A desk vacuum's washable filter needs its frame, 100,000 a year. Datum: cup axis z, seam z=0, front −y, bearings from +x, mm.

It carries at least 900 mm² of woven PP mesh, 0.5 thick, round the dirt; air flows outward.

Cup: floor at z=−17; wall inside radius 37.5, with five upright ribs that stand in to radius 36.5 at 90°, 189°, 197°, 343° and 351°; seat at z=−16.1, radius 33.4–35.4; centring ring inside that, radius 32.2–33.4, top z=−13.8, its inner side sloping 1 inward to the foot. Seven slots 23.5×3.8 at z=−8.6, among them those at 13°, 167° and 270°.

Inlet drum: 13.2 dia at y=−15, top z=−12.8, widening to 13.4 at the floor. Shut the space from drum to front slot against dirt. A boss stands there from y=−28.6 outward.

Above: 2 mm foam ring, radius 33.2–36.2, underside z=−4.1; fan shroud, underside z=−10.5 between radius 11 and 20, rising to −9.3 at radius 25–26.3, turning 25° as the cup locks.

It must stay put when the cup is tipped out, yet come out by hand.

PP survives washing, welds to the PP mesh and gives enough for a snap fit. I mould it as two rings joined by ribs. Five windows 6.5 mm high leave about 1,000 mm² of mesh.

A rim 1 mm wide rises to z=−3.35 and squeezes the foam by 0.75 mm.

Two hooks catch 0.5 mm of the wall under the top edges of the side slots, where a fingernail is meant to press them free; that needs a test. They are too short to bend, so the whole cage goes in slightly oval. A 0.5 mm chamfer in the foot leads it back over the centring ring.

At the front the cage folds in as a bay with 1.1 mm walls, 21 mm wide at the cage and 17 mm at the drum. It closes on the drum with 0.1 to 0.2 mm to spare. Its floor stops at y=−27, short of the boss. Its roof rises outward at 20° and still clears the shroud by 0.7 mm. The bay also keys the frame and serves as its grip.

The model, in CadQuery:

```python
"""Filter frame. A cage of two rings and their ribs, with a rim for the seal, two hooks, and the bay."""

from math import asin, degrees, radians, tan
import cadquery as cq

BODY_R = 40
FRONT = 270
DRAFT, RIB_DRAFT = 1, 0.6  # degrees
RIB = 1.2  # ribs and light walls
PLAY = 0.2  # between mouldings
LEAD_IN = 0.3
ROOT_R = 0.5  # where ribs and bosses meet a wall
CUP_H = 19
CUP_FLOOR = 2
SLOT_Z = -8.6
SLOT_H = 3.8
FLOOR_Z = CUP_FLOOR - CUP_H
DRUM_D, DRUM_Y = 13.2, -15  # the inlet's leading mouth: a round drum that stands behind the front slot
DRUM_TOP = -12.8
SEAT_R = 33.4
SEAT_TOP = -13.8
SEAT_LEAD, FOOT_LEAD = 1, 0.5  # the filter goes in oval, squeezed at its hooks: the ring's inner slope leads the bay in, and a chamfer the foot
SEAL_R = 34.7
SEAL_T = 2
SEAL_SQUEEZE = 0.75
FILTER_Z, FILTER_RIM_W, FILTER_BORE_R = -16.1, 1, SEAT_R + PLAY
FILTER_FLANGE_Z, FILTER_FLANGE_R = -5.7, 36.3
FILTER_RIB_X, FILTER_RIB_W, FILTER_SIDE_W = 17.5, 3, 8  # two narrow ribs at the back, and a wide one at each side
HOOK_X, HOOK_T, HOOK_W, HOOK_BARB, HOOK_LAND = 36, 1, 3, 1, 0.4  # two hooks catch 0.5 under the top edges of the side slots; pressed in there, they let it out for washing
HOOK_Z, HOOK_ENTRY = SLOT_Z + SLOT_H / 2 - LEAD_IN, 30  # a barb's ledge, and the slope of its lead-in
MESH_R = 34.7
MESH_Z0 = -15.3
MESH_Z1 = -5.8
MESH_LAP = 1.5
BAY_W, BAY_BACK_W = 21, 17  # at the cage and at the drum
BAY_WALL, BAY_FIT, BAY_SOLE_Y = 1.1, 0.1, -27  # its floor ends short of the cup's boss at the front
BAY_EAVE_Y, BAY_SLOPE = -22.3, 20  # its roof lies on the drum and rises to the slot; it breaks the dirt's swirl, and is the filter's grip
MESH_GAP = 2 * round(degrees(asin((BAY_W / 2 + BAY_WALL) / MESH_R)))  # degrees; the mesh ends at each side of the bay
DECK_Z = -2.1


def lean(height, angle=DRAFT):
    """How far a wall leans over that height."""
    return height * tan(radians(angle))


FILTER_TOP = DECK_Z - SEAL_T + SEAL_SQUEEZE


def turned(*corners, arc=360):
    """A ring or disc about z, from the corners (radius, height) of its section."""
    return cq.Workplane("XZ").polyline(corners).close().revolve(arc, (0, 0, 0), (0, 1, 0))


def filter_bore():
    """The room inside the filter's frame."""
    shoulder = FILTER_FLANGE_Z + RIB
    return turned((0, FILTER_Z), (FILTER_BORE_R, FILTER_Z), (FILTER_BORE_R + lean(shoulder - FILTER_Z, RIB_DRAFT), shoulder), (0, shoulder))


def foot_lead_in():
    """The room that chamfers the bore of the filter's foot; it stops short of the bay."""
    top = FILTER_Z + lean(FOOT_LEAD, 90 - HOOK_ENTRY)
    lead = turned((FILTER_BORE_R - RIB - FOOT_LEAD, FILTER_Z), (FILTER_BORE_R + FOOT_LEAD, FILTER_Z), (FILTER_BORE_R, top), (FILTER_BORE_R - RIB, top),
                  arc=360 - 2 * MESH_GAP)
    return lead.rotate((0, 0, 0), (0, 0, 1), FRONT + MESH_GAP)


def bay_plan(wall=0):
    """The bay's outline from the drum to past the cup's wall, or the outline that far outside it."""
    spread = (BAY_W - BAY_BACK_W) / 2 / (MESH_R + DRUM_Y)
    back, front = BAY_BACK_W / 2 + wall, BAY_BACK_W / 2 + wall + spread * (BODY_R + DRUM_Y)
    corners = [(back, DRUM_Y + wall), (-back, DRUM_Y + wall), (-front, -BODY_R), (front, -BODY_R)]
    return cq.Sketch().polygon(corners + corners[:1]).vertices(">Y").fillet(ROOT_R + wall).reset()


def bay_body(wall=0):
    """The room in the bay, or the solid that far over and round it."""
    ceiling = DRUM_TOP + BAY_FIT + wall
    eave = ceiling + lean(DRUM_Y - BAY_EAVE_Y, RIB_DRAFT)
    sole = [] if wall else [(DRUM_Y, FILTER_Z + lean(DRUM_Y - BAY_SOLE_Y, RIB_DRAFT))]
    plan = (
        cq.Workplane("XY", origin=(0, 0, FILTER_Z))
        .placeSketch(bay_plan(wall))
        .extrude(CUP_H, taper=RIB_DRAFT if wall else 0)
    )
    return (
        cq.Workplane("YZ")
        .polyline([(0, ceiling), (DRUM_Y, ceiling), (BAY_EAVE_Y, eave), (-BODY_R, eave + lean(BODY_R + BAY_EAVE_Y, BAY_SLOPE)),
                   (-BODY_R, FILTER_Z), (BAY_SOLE_Y, FILTER_Z), *sole, (0, FILTER_Z)])
        .close()
        .extrude(BAY_W, both=True)
        .intersect(plan)
    )


def drum_notch(top):
    """The room that the bay leaves for the drum, with a lead-in, up to that height."""
    foot, r = FLOOR_Z + BAY_FIT, DRUM_D / 2 + BAY_FIT
    low, high = (r + lean(DRUM_TOP - z, 3 * DRAFT) for z in (foot + LEAD_IN, top))
    return turned((0, foot), (low + LEAD_IN, foot), (low, foot + LEAD_IN), (high, top), (0, top)).translate((0, DRUM_Y, 0))


def seat_notch():
    """The room that the bay's walls leave for the cup's seat."""
    inner, top = SEAT_R - RIB - BAY_FIT, SEAT_TOP + BAY_FIT
    return turned((inner - SEAT_LEAD, FLOOR_Z), (BODY_R, FLOOR_Z), (BODY_R, FILTER_Z), (FILTER_BORE_R, FILTER_Z), (FILTER_BORE_R, top), (inner, top))


def filter_windows(side, spans):
    """Windows in the cage's back (1) or front (-1), each between two values of x; they widen the way that their half of the mould draws."""
    outlines = cq.Sketch()
    for first, last in spans:
        outlines = outlines.push([((first + last) / 2, 0)]).rect(abs(last - first), MESH_Z1 - MESH_Z0 - 2 * MESH_LAP)
    outlines = outlines.reset().vertices().fillet(ROOT_R).reset()
    plane = cq.Plane(origin=(0, side * MESH_R, (MESH_Z0 + MESH_Z1) / 2), xDir=(1, 0, 0), normal=(0, -side, 0))
    return cq.Workplane(plane).placeSketch(outlines).extrude(MESH_R - FILTER_SIDE_W / 2, taper=RIB_DRAFT)


shoulder = FILTER_FLANGE_Z + RIB
rim_in, rim_out, rim_lean = SEAL_R - FILTER_RIM_W / 2, SEAL_R + FILTER_RIM_W / 2, lean(FILTER_TOP - shoulder)
rib_in, rib_out, post = FILTER_RIB_X - FILTER_RIB_W / 2, FILTER_RIB_X + FILTER_RIB_W / 2, BAY_W / 2 + BAY_WALL + 2 * MESH_LAP
back, tip = HOOK_X + HOOK_T, HOOK_Z - HOOK_LAND - lean(HOOK_BARB, 90 - HOOK_ENTRY)
hook = (
    cq.Workplane("XZ")
    .polyline([(MESH_R, shoulder), (back, shoulder), (back, HOOK_Z), (back + HOOK_BARB, HOOK_Z), (back + HOOK_BARB, HOOK_Z - HOOK_LAND),
               (back, tip), (HOOK_X, tip), (HOOK_X, FILTER_FLANGE_Z), (MESH_R, FILTER_FLANGE_Z)])
    .close()
    .extrude(-HOOK_W)
    .mirror("YZ", union=True)
)

sole_plane = cq.Workplane("XY", origin=(0, 0, FILTER_Z))
sole_h = FLOOR_Z + BAY_FIT - FILTER_Z
sole_opening = bay_plan().push([(0, BAY_SOLE_Y + BODY_R / 2)]).rect(2 * BAY_W, BODY_R, mode="s").reset()
sole = (
    sole_plane.placeSketch(bay_plan(BAY_WALL)).extrude(sole_h)
    .cut(sole_plane.placeSketch(sole_opening).extrude(sole_h))
)
bay = (
    bay_body(BAY_WALL)
    .union(sole)
    .intersect(cq.Workplane("XY").cylinder(2 * CUP_H, MESH_R - ROOT_R))
    .cut(seat_notch())
    .cut(drum_notch(DRUM_TOP + BAY_FIT))
)

frame = (
    turned((0, FILTER_Z), (MESH_R, FILTER_Z), (MESH_R, MESH_Z1), (FILTER_FLANGE_R, FILTER_FLANGE_Z), (FILTER_FLANGE_R, shoulder),
           (rim_out + rim_lean, shoulder), (rim_out, FILTER_TOP), (rim_in, FILTER_TOP), (rim_in - rim_lean, shoulder), (0, shoulder))
    .cut(filter_bore())
    .cut(foot_lead_in())
    .cut(filter_windows(1, [(-BODY_R, -rib_out), (-rib_in, rib_in), (rib_out, BODY_R)]))
    .cut(filter_windows(-1, [(-BODY_R, -post), (post, BODY_R)]))
    .union(hook)
    .union(bay)
    .cut(bay_body())
)

result = frame
```
